A toy quadcopter of about 80 g needs a light cover that closes its lower shell and clamps four rotor drives (50,000 a year; x, y from the centre, z from the floor, mm). The lower shell's edge lies at z 44.3 out to radius 40, falls to 41.5 at radius 70.5 and has a rebate 0.9 deep; 1.4 x 6 screws rise from head seats 12.5 outboard of each rotor (z 38.3, with a 2.9 wide locating seat), 21.6 inboard and 4.9 aside towards x 0 (39.4), at y -25.5 (39.7) and at x ±20.3 (41.7). Rotors stand at x, y ±57, each with a clamping ring of radius 10.15 topped at z 41, a bearing column 10.7 across and three guard bosses at radius 7.7 (0 and ±103 degrees from outboard) that need openings in the cover, a warm motor 9.6 inboard topped at 51.6 and a screw column 15.1 inboard topped at 52, while a 2.4 hinge bar (y -21.2, z 33.1) and a switch (y 22.1, top 37.75) must be kept from rising.

The cover must be light and reach down to many parts at different heights, so I mould it in ABS with a 0.9 mm skin and let ribs do the reaching. Four 1 mm ribs per arm stop at z 41 on the drive's ring. Others stop 0.1 mm above the motor and the hinge bar and 0.05 mm above the switch, so they retain without forcing.

A lip 0.8 mm deep enters the 0.9 mm rebate and aligns the long edges. At each arm's tip a 2.8 mm post enters the 2.9 mm seat and carries the screw. The bores for the screws from below are 1.1 mm, for threads that the 1.4 mm screws form themselves.

The openings round the bearing columns widen downward, so the mould's core forms them without slides. A small tower covers each motor, with two 1.8 mm holes to let heat out. Under the arm ridges the inside corner is rounded to 1 mm.

The part in CadQuery (millimetres):

```python
"""Upper shell."""

import math
import cadquery as cq

PITCH = 114  # between neighbouring rotors
ARM = PITCH / math.sqrt(2)
ARM_ANGLE = 225
ROOF = 0.9
STOUT = 1.3
DRAFT = 0.6
CORNER_R = 1
LONG = 6
PILOT, CLEARANCE, COUNTERBORE = 1.1, 1.6, 2.9
BOSS = 3
TIP_ROOM = 0.6
SEAM_HIGH, SEAM_LOW = 44.3, 41.5  # the seam's height at the waist and at the pods
SEAM_FROM, SEAM_TO = 40, 70.5  # the radii between which it falls
WAIST = 28.2  # half width between two arms
BELLY = 30.5
POD_R = 11.5
POD_TOP = 48.5
POD_MOUTH = 8.5
NOSE = (WAIST / math.sqrt(2) - ARM, WAIST / math.sqrt(2))
UPPER = (
    (-ARM, *NOSE, 58.6, (0.25, 0), (0.6, 0.27), (0.88, 0.64)),
    (-69.5, -54.7, 15, 57.9, (0.3, 0.1), (0.61, 0.35), (0.9, 0.67)),
    (-58.1, -47.8, 11.2, 56.1, (0.34, 0.19), (0.63, 0.42), (0.92, 0.69)),
    (-44, -38, 8.4, 54, (0.33, 0.18), (0.65, 0.39), (0.94, 0.68)),
    (-31, -29, 7.4, 51.6, (0.33, 0.15), (0.68, 0.34), (0.96, 0.66)),
    (-23, -23, 7.1, 50.3, (0.33, 0.12), (0.7, 0.28), (0.97, 0.62)),
    (-18.5, -18.5, 7.1, 52, (0.35, 0.05), (0.6, 0.35), (0.93, 0.62)),
    (-14.5, -14.5, 7.4, 53.7, (0.55, 0), (0.7, 0.25), (0.88, 0.6)),
    (-9.5, -9.5, 8.4, 54.7, (0.65, 0), (0.68, 0.2), (0.87, 0.6)),
    (-4.5, -4.5, 10.5, 54.7, (0.55, 0), (0.66, 0.34), (0.98, 0.57)),
    (0, 0, POD_R, 54.5, (0.42, 0), (0.82, 0.3), (0.99, 0.55)))
GROOVE_AT = 15.8
GROOVE_W = 0.4
GROOVE_DEPTH = 0.15
LAP_IN, LAP_T, LAP_DEPTH, LAP_END = 0.65, 0.75, 0.8, -25  # the upper shell's lip lies in a rebate of the lower, from each waist out to this u
HOOD_U = -4.4  # the motor tower's open front
TOWER_U, TOWER_SEAT, TOWER_TOP, TOWER_BOSS = -15.1, 53, 54, 4.4
COOLING_D, COOLING_V = 1.8, 2.6
EAR_U = 12.5
EAR_BOTTOM = 38.3
EAR_POST = 2.8
EAR_TOP = 45.8
EAR_SPIGOT = 0.6
ARM_SCREW_U, ARM_SCREW_V, ARM_SCREW_SEAT = -21.6, 4.9, 39.4  # on the sides that face the nose and the tail
NOSE_SCREW_Y = -25.5
NOSE_SCREW_SEAT = 39.7
NOSE_BOSS_TOP = 42.8
SIDE_SCREW_X, SIDE_SCREW_SEAT = 20.3, 41.7  # from the belly, at both side waists
MODULE = 0.3
PINION_TEETH = 11
GEAR_TEETH = 53
MOTOR_U = -MODULE * (PINION_TEETH + GEAR_TEETH) / 2
MOTOR_D = 7
MOTOR_L = 16
MOTOR_Z = 35.6
PLAY = 0.1
DECK, DECK_T, RING_R = 39.5, 1.5, 10.15
FOOT_ANGLE, LEDGE_ANGLE = 25, 120  # where the two shells clamp the ring
CUP_R = 5.3
EYE_R = 7.7
EYE_ANGLE = 103
HINGE_Y = -21.2
HINGE_BAR = 2.4
HINGE_HALF = 3.2
HINGE_Z = BELLY + STOUT + HINGE_BAR / 2 + PLAY
SWITCH = (9, 3.5, 3.5)
SWITCH_Y = 22.1
SWITCH_Z = 36
FINGER_T = 1


def post(d, z0, z1, draft=DRAFT):
    """A round boss or core pin that is d across at z1 and widens toward z0."""
    grow = abs(z1 - z0) * math.tan(math.radians(draft))
    (low, r0), (high, r1) = sorted(((z0, d / 2 + grow), (z1, d / 2)))
    foot, up = cq.Vector(0, 0, low), cq.Vector(0, 0, 1)
    if not draft:
        return cq.Solid.makeCylinder(d / 2, high - low, foot, up)
    return cq.Solid.makeCone(r0, r1, high - low, foot, up)


def rib(x0, x1, y0, y1, z0, z1, draft=DRAFT):
    """A rib or block with these sides at z1, which widens toward z0."""
    grow = abs(z1 - z0) * math.tan(math.radians(draft))
    rings = [cq.Wire.makePolygon([cq.Vector(x0 - g, y0 - g, z), cq.Vector(x1 + g, y0 - g, z),
                                  cq.Vector(x1 + g, y1 + g, z), cq.Vector(x0 - g, y1 + g, z)], close=True)
             for g, z in ((grow, z0), (0, z1))]
    return cq.Solid.makeLoft(rings, True)


def block(x0, x1, y0, y1, z0, z1):
    return cq.Solid.makeBox(x1 - x0, y1 - y0, z1 - z0, cq.Vector(x0, y0, z0))


def turned(*points):
    """A solid of revolution about z, from its corners (r, z)."""
    return cq.Workplane("XZ").polyline(points).close().revolve(360, (0, 0, 0), (0, 1, 0))


def around(solid, *angles):
    """Copies of a solid, turned about z to these angles."""
    return cq.Compound.makeCompound([solid.rotate(cq.Vector(0, 0, 0), cq.Vector(0, 0, 1), a) for a in angles])


def seam_height(r):
    return SEAM_HIGH + (SEAM_LOW - SEAM_HIGH) * min(max((r - SEAM_FROM) / (SEAM_TO - SEAM_FROM), 0), 1)


def between(rows, count):
    """Rows at even steps along the seam, on curves through the given rows that never overshoot them."""
    flat = [(*r[:4], *r[4], *r[5], *r[6]) for r in rows]
    steps = [math.dist(a[1:3], b[1:3]) for a, b in zip(flat, flat[1:])]
    rates = [[(q - p) / h for p, q in zip(a, b)] for a, b, h in zip(flat, flat[1:], steps)]
    first = [rates[0][0], math.sqrt(0.5), -math.sqrt(0.5), 0, *rates[0][4:]]
    inner = [[2 * p * q / (p + q) if p * q > 0 else 0 for p, q in zip(a, b)] for a, b in zip(rates, rates[1:])]
    slopes, out = [first, *inner, [1, 1] + [0] * 8], []
    for i in range(count):
        s, k = sum(steps) * i / (count - 1), 0
        while k < len(steps) - 1 and s > steps[k]:
            s, k = s - steps[k], k + 1
        t, h = s / steps[k], steps[k]
        out.append([(1 + 2 * t) * (1 - t) ** 2 * a + t * (1 - t) ** 2 * h * p + t * t * (3 - 2 * t) * b + t * t * (t - 1) * h * q
                    for a, b, p, q in zip(flat[k], flat[k + 1], slopes[k], slopes[k + 1])])
    return out


def flank(row, level, count):
    """Points at even steps on one section, from the ridge through the seam and straight on to the level."""
    u0, u1, v1, z0, *poles = row
    z1 = seam_height(math.hypot(ARM + u1, v1))
    poles = [cq.Vector(u0 + (u1 - u0) * f, v1 * f, z0 + (z1 - z0) * h) for f, h in [(0, 0), *zip(poles[::2], poles[1::2]), (1, 1)]]
    curve, way = cq.Edge.makeBezier(poles), (poles[4] - poles[3]).normalized()
    length = curve.Length()
    whole = length + (level - z1) / way.z
    return [curve.positionAt(s / length) if s < length else poles[4] + way * (s - length)
            for s in (whole * k / (count - 1) for k in range(count))]


def lofted(grid):
    """The face of half an arm, through its sections; it meets the next arm and the pod without a crease."""
    rails, across = [], cq.Vector(1, -1, 0).normalized()
    for j, points in enumerate(zip(*grid)):
        along = grid[0][min(j + 1, len(grid[0]) - 1)] - grid[0][max(j - 1, 0)]
        along = cq.Vector(1, 1, 0).normalized() if j == 0 else along.normalized()
        step = points[1] - points[0]
        start = across * step.dot(across) + along * (step.dot(along) if j < len(grid[0]) - 1 else 0)
        end = cq.Vector((points[-1] - points[-2]).x, 0, 0)
        rail = cq.Edge.makeSpline(list(points), tangents=[start, end], parameters=[float(i) for i in range(len(grid))], scale=False)
        rails.append(cq.Wire.assembleEdges([rail]))
    return next(f for f in cq.Solid.makeLoft(rails).Faces() if f.geomType() != "PLANE")


def half_arm(depth=0):
    """Half an arm's face, or the face that lies so deep under it."""
    grid = [flank(row, SEAM_LOW - 1, 9) for row in between(UPPER, 25)]
    outer, sunk = lofted(grid), []
    if not depth:
        return outer
    turn = math.copysign(depth, -outer.normalAt(grid[0][0]).z)
    for i, points in enumerate(grid):
        steps = [outer.normalAt(p).normalized() * turn for p in points]
        way = (points[-1] - points[-2]).normalized()
        ridge = cq.Vector(steps[0].x, 0, steps[0].z)
        mitre = ridge * (depth / ridge.Length) ** 2 - steps[0]
        run_on = way * ((-steps[-1].z - depth / 3) / way.z)
        last = len(points) - 1
        moved = [p + d + mitre * (1 - j / last) ** 3 + run_on * (j / last) ** 3 for j, (p, d) in enumerate(zip(points, steps))]
        if i == 0:
            moved = [cq.Vector((p.x + p.y - ARM) / 2, (p.x + p.y + ARM) / 2, p.z) for p in moved]
            moved[0] = cq.Vector(-ARM, 0, moved[0].z)
        sunk.append([cq.Vector(0, p.y, p.z) for p in moved] if i == len(grid) - 1 else moved)
    return lofted(sunk)


def under(edge):
    """The flat face between an end of half an arm, the arm's middle and the level of its rim."""
    crown, rim = sorted((edge.positionAt(0), edge.positionAt(1)), key=lambda p: p.y)
    middle = cq.Vector(crown.x, 0, rim.z)
    return cq.Face.makeFromWires(cq.Wire.assembleEdges([edge, cq.Edge.makeLine(rim, middle), cq.Edge.makeLine(middle, crown)]))


def hull(depth=0):
    """One arm's quarter of the upper body, as a solid that runs on past the seam; with a depth, the room inside it."""
    half = half_arm(depth)
    end = max(half.Edges(), key=lambda e: e.positionAt(0.5).x)
    pod = cq.Solid.revolve(under(end), 180, cq.Vector(0, 0, 0), cq.Vector(0, 0, -1))
    pod = next(f for f in pod.Faces() if f.geomType() != "PLANE")
    root = min(half.Edges(), key=lambda e: abs(e.positionAt(0.5).x + ARM - e.positionAt(0.5).y))
    side = under(root)
    level = min(root.positionAt(0).z, root.positionAt(1).z)
    skin = cq.Shell.makeShell([half, half.mirror("XZ"), pod, side, side.mirror("XZ")])
    lid = cq.Face.makeFromWires(cq.Wire.assembleEdges([e for e in skin.Edges() if abs(e.positionAt(0.5).z - level) < 0.001]))
    return cq.Workplane(obj=cq.Solid.makeSolid(cq.Shell.makeShell([*skin.Faces(), lid])))


def four(quarter):
    """The front left quarter in its place, joined to its three mirror images."""
    left = quarter.translate((ARM, 0, 0)).rotate((0, 0, 0), (0, 0, 1), ARM_ANGLE)
    right = left.mirror("YZ")
    return left.union(right.add(right.mirror("XZ")).add(left.mirror("XZ")))


def under_seam():
    return turned((0, 0), (140, 0), (140, SEAM_LOW), (SEAM_TO, SEAM_LOW), (SEAM_FROM, SEAM_HIGH), (0, SEAM_HIGH))


def in_arm(solid):
    """A solid that stands round the centre, as an arm sees it."""
    return solid.rotate((0, 0, 0), (0, 0, 1), 180).translate((-ARM, 0, 0))


def side_screws(solid):
    return around(solid.translate(cq.Vector(SIDE_SCREW_X, 0, 0)), 0, 180)


def lap():
    """Two bands that follow an arm's seam on the inside, and stand up from below it: the lip."""
    seam = [cq.Vector(row[1], row[2], 0) for row in between(UPPER, 49)]
    seam = cq.Edge.makeSpline([p for p in seam[2:] if p.x < LAP_END])
    stations = [0.005, *(k / 16 for k in range(1, 16)), 0.995]

    def ring(z, *depths):
        outer, inner = ([seam.positionAt(t) + seam.tangentAt(t).cross(cq.Vector(0, 0, 1)) * depth + cq.Vector(0, 0, z) for t in stations]
                        for depth in depths)
        return cq.Wire.assembleEdges([cq.Edge.makeSpline(outer), cq.Edge.makeLine(outer[-1], inner[-1]),
                                      cq.Edge.makeSpline(inner[::-1]), cq.Edge.makeLine(inner[0], outer[0])])

    band = cq.Solid.makeLoft([ring(SEAM_LOW, LAP_IN, LAP_IN + LAP_T - 0.03), ring(POD_TOP + 2, LAP_IN, LAP_IN + LAP_T + 0.09)], True)
    band = cq.Workplane(obj=band).cut(in_arm(under_seam()).translate((0, 0, -LAP_DEPTH)))
    return band.union(band.mirror("XZ"))


def ring_clamps(solid):
    return around(solid, FOOT_ANGLE, -FOOT_ANGLE, LEDGE_ANGLE, -LEDGE_ANGLE)


def upper_arm():
    half, ring_top = FINGER_T / 2, DECK + DECK_T
    tower, ear = cq.Vector(TOWER_U, 0, 0), cq.Vector(EAR_U, 0, 0)
    arm_screw = cq.Vector(ARM_SCREW_U, ARM_SCREW_V, 0)
    room = (  # with its bosses, and the ribs that keep the frame's ring and the motor down
        hull(ROOF)
        .cut(ring_clamps(rib(RING_R - 1, POD_R + 1, -half, half, POD_TOP + 2, ring_top)))
        .cut(rib(MOTOR_U - MOTOR_D / 2, MOTOR_U - MOTOR_D / 4, -half, half, 56, MOTOR_Z + MOTOR_L + PLAY))
        .cut(post(BOSS, 52, SEAM_LOW - 2).translate(arm_screw))
        .cut(rib(-0.9, 0.9, 0, 4, 52, SEAM_LOW - 2).translate(arm_screw))
        .cut(post(TOWER_BOSS, 56, TOWER_SEAT - 1).translate(tower))
    )
    room = (
        room.edges()
        .filter(lambda e: abs(e.Center().y) < 0.01 and e.Center().z > POD_TOP)
        .sort(lambda e: e.Length())[-1]
        .fillet(CORNER_R)
    )
    groove = (
        cq.Workplane(obj=block(GROOVE_AT - GROOVE_W / 2, 36, GROOVE_AT - GROOVE_W / 2, 36, SEAM_LOW, 60))
        .cut(block(GROOVE_AT + GROOVE_W / 2, 37, GROOVE_AT + GROOVE_W / 2, 37, SEAM_LOW, 60))
        .rotate((0, 0, 0), (0, 0, 1), -45)
        .translate((-ARM, 0, 0))
        .cut(hull(GROOVE_DEPTH))
    )
    r, tip = EAR_POST / 2, SEAM_LOW - EAR_SPIGOT
    ear_post = turned((0, tip), (r - 0.2, tip), (r, tip + 0.2), (r, SEAM_LOW), (r - 0.05, EAR_TOP - 0.3), (r - 0.35, EAR_TOP), (0, EAR_TOP))
    return (
        hull()
        .union(rib(POD_R - 2.5, EAR_U, -0.8, 0.8, SEAM_LOW - 0.5, EAR_TOP - 0.4))
        .union(post(TOWER_BOSS - 0.2, 50, TOWER_TOP).translate(tower))
        .cut(groove)
        .cut(room)
        .cut(in_arm(under_seam()))
        .cut(pod_mouth())
        .union(ear_post.translate((EAR_U, 0, 0)))
        .cut(post(PILOT, SEAM_LOW - 1, EAR_BOTTOM + LONG + TIP_ROOM, 0).translate(ear))
        .cut(post(COOLING_D, 51, 56, 0).translate(cq.Vector(MOTOR_U, COOLING_V, 0)))
        .cut(post(COOLING_D, 51, 56, 0).translate(cq.Vector(MOTOR_U, -COOLING_V, 0)))
        .cut(post(COUNTERBORE, 56, TOWER_SEAT).translate(tower))
        .cut(post(CLEARANCE, 50, 56, 0).translate(tower))
        .cut(post(BOSS + 0.4, 50, TOWER_SEAT - 1).translate(tower))
        .cut(post(PILOT, SEAM_LOW, ARM_SCREW_SEAT + LONG + TIP_ROOM, 0).translate(arm_screw))
        .union(ring_clamps(rib(RING_R - 1, RING_R + 0.1, -half, half, SEAM_LOW, ring_top)))
        .union(lap().intersect(hull(ROOF / 2)))
    )


def above_pod():
    """The room over the pod's flat top, before the tower."""
    return rib(HOOD_U, 14, -14, 14, 60, POD_TOP, 3)


def pod_mouth():
    """The opening through which the motor frame stands up, with the tower's open front. Its rounds widen downward, as the core forms them."""
    eye = post(BOSS + 0.35, SEAM_LOW + 3, POD_TOP + 1).translate(cq.Vector(EYE_R, 0, 0))
    return (
        cq.Workplane(obj=post(2 * POD_MOUTH + 0.05, SEAM_LOW + 2, POD_TOP + 1))
        .cut(block(HOOD_U - 9, HOOD_U + 1.2, -12, 12, SEAM_LOW, 60))
        .union(above_pod())
        .union(post(2 * CUP_R + 0.7, POD_TOP - 1, TOWER_TOP + 1))
        .union(around(eye, 0, EYE_ANGLE, -EYE_ANGLE))
    )


half, bar = FINGER_T / 2, HINGE_Z + HINGE_BAR / 2 + PLAY
nose_screw, hinge = cq.Vector(0, NOSE_SCREW_Y, 0), cq.Vector(0, HINGE_Y, 0)
inside = (  # the nose and side bosses, and the fingers that keep the door's hinge and the switch down
    cq.Workplane(obj=post(BOSS, 58, NOSE_BOSS_TOP).translate(nose_screw))
    .union(rib(-0.9, 0.9, -4, 0, 58, SEAM_HIGH).translate(nose_screw))
    .union(side_screws(post(BOSS, 58, SEAM_HIGH)))
    .union(rib(-half, half, NOSE_SCREW_Y - HINGE_Y, 0, 58, NOSE_BOSS_TOP + 0.5).translate(hinge))
    .union(rib(-half, half, -1.2, 1.6, 58, bar).translate(hinge))
    .union(rib(0.6 - HINGE_HALF, HINGE_HALF - 0.6, -half, half, 58, bar).translate(hinge))
    .union(rib(-1.5, 1.5, -half, half, 58, SWITCH_Z + SWITCH[2] / 2 + 0.05).translate(cq.Vector(0, SWITCH_Y - 1.1, 0)))
    .intersect(four(hull(ROOF / 2)).union(block(-9, 9, -WAIST + 1, WAIST - 1, 20, SEAM_HIGH - 1)))
    .cut(post(PILOT, NOSE_SCREW_SEAT, NOSE_SCREW_SEAT + LONG + TIP_ROOM, 0).translate(nose_screw))
    .cut(side_screws(post(PILOT, SIDE_SCREW_SEAT, SIDE_SCREW_SEAT + LONG + TIP_ROOM, 0)))
)

result = four(upper_arm()).union(inside)
```
